Rear closure of a dental syringe, 8,000 a year. It guides the plunger rod and carries a finger plate that turns. Datum: the hub's rear face, z = 0, forward positive.

- Hub: M10 x 0.5 internal thread, z = 0 to 6, 18 mm outside. The cap is tightened to 1 N m and can be driven from the front, through the hub.
- Finger plate: 2 mm thick with a 12 mm hole, lying from z = -2 to 0. It must turn but stay where it is set.
- O-ring behind the plate: 15 mm inside, 1 mm cord, to be squeezed 10 to 30%. Finger load, 50 N rearward, must not crush it.
- Rod: 5.42 mm, sliding and turning freely.
- Spring: 7.7 mm outside, rear end at z = -1.2.
- Sliding sleeve: 9.9 mm across, with an 8 mm pocket in its rear; stops on the cap at z = 6.2.
- Plunger socket: 6.5 mm across; stops on the cap's rear face at z = -4.6 with 50 N.
- No yield at 1.5 times these loads; steam at 136 °C, dry heat at 180 °C.

Everything here is round and must share one axis, so the cap is turned from C360 brass, with thread, journal and guide bore in one chucking, and then chromed.

The bore is 5.5 mm, giving the rod 0.08 mm of play. An 8 mm pocket takes the spring. At the 9.2 mm thread relief that leaves 0.6 mm of wall, or 16 mm² of section; 75 N gives under 5 MPa. Tightening loads it far more: 1.5 times 1 N m pulls with about 1.5 / (0.2 x 0.010) = 750 N. Together they give about 51 MPa, or under 70 MPa with the twist, and even soft C360 yields only at about 125 MPa.

The plate turns on an 11.8 mm journal. Behind it a 15 mm step centres the O-ring. The rim leaves the cord 0.8 mm, a 20% squeeze, and the step is 0.65 mm high. The plate can therefore move only 0.15 mm under load before it rests on metal.

The rim is 18 mm across to match the hub and 1.8 mm thick. The driver's slot, 2 mm wide and 1.5 mm deep, is cut in the front end, so the visible rear face stays plain.

The model, in CadQuery:

```python
"""Cap. Here z = 0 is its own rear face, 4.6 mm behind the hub's; forward is +z. SPOOL is the hub, BAR the finger plate."""

import cadquery as cq

EDGE = 0.3  # break on edges
RELIEF_L = 1  # neck between a thread and its shoulder
SPOOL_D = 18
FLOOR_Z = 6  # end of the hub's thread, from the hub's rear face
BAR_T = 2
BAR_HOLE = 12
CAP_T = 1.8
ORING_D = 15
ORING_GAP = 0.8
STEP_L = 0.65  # centres the O-ring, and stops the bar before it is crushed
JOURNAL_D = BAR_HOLE - 0.2
SHOULDER_Z = CAP_T + ORING_GAP + BAR_T
CAP_THREAD_D, CAP_NECK_D = 10, 9.2  # M10 x 0.5
CAP_THREAD_L = FLOOR_Z + 0.2  # its end stops the sliding sleeve clear of the hub's thread
CAP_L = SHOULDER_Z + CAP_THREAD_L
POCKET_D, POCKET_Z = 8, 3.4  # holds the spring
SLOT_W, SLOT_DEPTH = 2, 1.5  # for a driver, which reaches it through the hub
GUIDE_D = 5.5  # reamed; the rod's play comes off the rod


def half(*corners):
    """Half section of a round piece, from corners (diameter, z)."""
    return cq.Workplane("XZ").polyline([(d / 2, z) for d, z in corners]).close()


neck = SHOULDER_Z + RELIEF_L
cap = (
    half((GUIDE_D, 0), (SPOOL_D, 0), (SPOOL_D, CAP_T), (ORING_D, CAP_T), (ORING_D, CAP_T + STEP_L), (JOURNAL_D, CAP_T + STEP_L),
         (JOURNAL_D, SHOULDER_Z), (CAP_NECK_D, SHOULDER_Z), (CAP_NECK_D, neck), (CAP_THREAD_D, neck), (CAP_THREAD_D, CAP_L),
         (POCKET_D, CAP_L), (POCKET_D, POCKET_Z), (GUIDE_D, POCKET_Z))
    .revolve(360, (0, 0, 0), (0, 1, 0))
    .faces(">Z").edges(cq.selectors.RadiusNthSelector(-1)).chamfer((CAP_THREAD_D - CAP_NECK_D) / 2)
    .faces("<Z").edges().chamfer(EDGE)
)
slot = cq.Workplane("XY").workplane(offset=CAP_L).rect(JOURNAL_D, SLOT_W).extrude(-SLOT_DEPTH)

result = cap.cut(slot)
```
